In a robot wrist three ring gears sit side by side on one axis. This pinion, at the end of a long drive shaft, turns the front one and must reach past the other two. Positions run backward from the front face of its ring gear.

- Ring gear: 85 teeth, module 1.5, from 0 to 18 mm; centre distance 78 mm.
- The other two gears, 130.5 mm across their tips, fill 20 to 42 mm.
- Front bearing: needle rollers without an inner ring, for a 12 mm shaft, from −13.5 to −1.5 mm. A nut turns ahead of −20 mm.
- Rear bearing: ball bearing, 15 mm bore, from 123 to 132 mm.
- Between 60 and 123 mm the shaft passes through a 26 mm bore.
- Drive shaft hub: 14 mm bore with a 5 mm keyway, from 137 to 168 mm.
- Torque: 24 N m continuous, 51 N m peak, both ways.
- Runs in grease. 400 a year.

The centre distance fixes 19 teeth. They are so small that a separate gear would leave no wall on the shaft, so pinion and shaft are one piece, 182 mm long.

At peak the teeth, with their 20° flanks, push with 51 / (0.01425 × cos 20°) = 3.8 kN. Most of it lands on the front bearing, whose needles roll straight on the steel. Both teeth and nose therefore need a hard skin, and I choose 16MnCr5, case-hardened, with the nose and bearing seats ground afterwards.

The shank between gear and rear bearing should be as stiff as possible. At 24 mm it passes the neighbouring gears with 0.75 mm to spare and the bore with 1 mm.

The ball bearing is pressed on against a shoulder and kept by a circlip. The 14 mm end is ground slightly over size and has a keyseat, so the hub is both pressed and keyed and cannot work loose when the torque reverses. Torsion there is about 95 MPa at peak, not counting the keyseat.

CAD program (CadQuery, mm):

```python
"""J4 pinion, for the front ring gear. Z runs backward along the shaft, and the ring gear's front face lies at z = 118."""

import math
import cadquery as cq

SMALL_K5 = 0.005
STUB, STUB_KEY = 14, (5, 5, 25)  # diameter of the shaft end, and its DIN 6885 key
HUB_GRIP = 0.015
RING_MODULE = 1.5
SHAFT_TEETH = 19
RINGS = {"J4": (118, 136), "J5": (138, 148), "J6": (150, 160)}
SPUR_BACKLASH = 0.1
PINION_BEARING, NEEDLE_BEARING, NOSE_BEARING = (15, 32, 9), (20, 28, 16), (12, 19, 12)
QUILL_END = 254
J4_SHANK = 24
NOSE_SHOULDER = 104.5
BRIDGE_HEAD = (103, NOSE_SHOULDER + NOSE_BEARING[2])


def broken(profile):
    """A profile's points (r, z); a third number chamfers that corner."""
    points = []
    for k, (r, z, *chamfer_size) in enumerate(profile):
        if not chamfer_size:
            points.append((r, z))
            continue
        for other in (profile[k - 1], profile[(k + 1) % len(profile)]):
            share = chamfer_size[0] / math.dist((r, z), other[:2])
            points.append((r + (other[0] - r) * share, z + (other[1] - z) * share))
    return points


def key_shape(size, seat_r, z):
    """A DIN 6885 A key (width, height, length) on +X of a shaft, sunk three fifths of its height, its middle at z."""
    width, height, length = size
    return cq.Workplane("YZ", origin=(seat_r - 0.6 * height, 0, z)).slot2D(length, width, 90).extrude(height)


def tooth_half_angle(module, teeth, radius, backlash):
    """Half the angle that a 20 degree involute tooth spans at this radius, in radians."""
    base = module * teeth / 2 * math.cos(math.radians(20))
    involute = lambda a: math.tan(a) - a
    return (math.pi - backlash / module) / 2 / teeth + involute(math.radians(20)) - involute(math.acos(min(base / radius, 1)))


def spur_gaps(module, teeth, z0, z1, backlash=SPUR_BACKLASH):
    """What the hob takes from a blank. A tooth stands on +X."""
    root, tip = module * (teeth / 2 - 1.25), module * (teeth / 2 + 1) + 0.05
    start = max(root, module * teeth / 2 * math.cos(math.radians(20)))
    middle = (start + tip) / 2

    def point(k, hand, r):
        angle = 2 * math.pi * k / teeth + hand * tooth_half_angle(module, teeth, r, backlash)
        return r * math.cos(angle), r * math.sin(angle)

    gaps = cq.Workplane("XY", origin=(0, 0, z0)).circle(tip + 1).moveTo(*point(0, -1, root))
    for k in range(teeth):
        if k:
            gaps = gaps.lineTo(*point(k, -1, root))
        gaps = (
            gaps.lineTo(*point(k, -1, start))
            .threePointArc(point(k, -1, middle), point(k, -1, tip))
            .lineTo(*point(k, 1, tip))
            .threePointArc(point(k, 1, middle), point(k, 1, start))
            .lineTo(*point(k, 1, root))
        )
    return gaps.close().extrude(z1 - z0)


REAR_BEARING = (QUILL_END - 4 - PINION_BEARING[2], QUILL_END - 4)
CIRCLIP_GROOVE = (7.15, REAR_BEARING[1], REAR_BEARING[1] + 1.3)  # for a 15 mm DIN 471 circlip, 1 thick; 0.2 wider than the standard's 1.1
PINION_KEY_Z = QUILL_END + 16
RACEWAY, NOSE_RACEWAY, STUB_SEAT = NEEDLE_BEARING[0] / 2 - 0.015, NOSE_BEARING[0] / 2 - 0.015, STUB / 2 + HUB_GRIP

a, b = RINGS["J4"]
tip = RING_MODULE * (SHAFT_TEETH + 2) / 2
journal = PINION_BEARING[0] / 2 + SMALL_K5
shank = J4_SHANK / 2

wrist_pinion_profile = [
    (0, BRIDGE_HEAD[0]),
    (NOSE_RACEWAY, BRIDGE_HEAD[0], 0.8),
    (NOSE_RACEWAY, a - 0.5),
    (tip, a - 0.5, 0.5),
    (tip, b + 0.5),
    (shank, b + 0.5),
    (shank, REAR_BEARING[0], shank - RACEWAY + 0.5),
    (journal, REAR_BEARING[0]),
    (journal, QUILL_END),
    (STUB_SEAT, QUILL_END + 1),
    (STUB_SEAT, QUILL_END + 31, 0.8),
    (0, QUILL_END + 31),
]

groove = (
    cq.Workplane("XY", origin=(0, 0, CIRCLIP_GROOVE[1]))
    .circle(9)
    .circle(CIRCLIP_GROOVE[0])
    .extrude(CIRCLIP_GROOVE[2] - CIRCLIP_GROOVE[1])
)

pinion = (
    cq.Workplane("XZ")
    .polyline(broken(wrist_pinion_profile))
    .close()
    .revolve(360, (0, 0, 0), (0, 1, 0))
    .cut(groove)
    .cut(key_shape(STUB_KEY, STUB / 2, PINION_KEY_Z))
    .cut(spur_gaps(RING_MODULE, SHAFT_TEETH, a - 1, b + 1))
)

result = pinion
```
